- Leads outside sound to a microphone and shuts out the sound of a speaker in the same case.
- Datum: axis of a 0.8 mm pinhole in the case wall, on the wall's inner face; y along the wall to the rear.
- Microphone board: parallel to the wall, 9 mm high, with a 0.5 mm port at y 1.2. A mesh 0.1 thick covers it and leaves a gap of 1.0 mm to the wall.
- Both openings must stay free when the piece is placed slightly off.
- The board is pressed straight toward the wall, and the seal must hold it there until the case is closed.
- Dry indoor air.
- 50,000 needed each year.

One bore has to take in two openings that lie 1.2 mm apart. Centred between them, at y 0.6, a 3 mm bore leaves 0.5 mm beside the pinhole and 0.65 beside the port, enough for placing by hand.

The outside is 6 mm across. That gives a sealing ring 1.5 mm wide all round, well inside the 9 mm board.

Closed-cell foam 1.5 mm thick is squeezed by a third to fill the 1.0 gap, so it seals even if wall and board aren't quite parallel. It has adhesive on both sides, which holds the board to the wall until the case is shut. A flat ring like this is die cut from sheet.

The model, in CadQuery:

```python
"""Microphone gasket, at its free thickness. The origin is the middle of the ring's face on the mesh, at y 0.6 from the pinhole's axis; z runs toward the wall."""

import cadquery as cq

SEAL_T = 1.5
MIC_SEAL_D = 6
MIC_SEAL_BORE = 3

result = (
    cq.Workplane("XY")
    .circle(MIC_SEAL_D / 2)
    .circle(MIC_SEAL_BORE / 2)
    .extrude(SEAL_T)
)
```
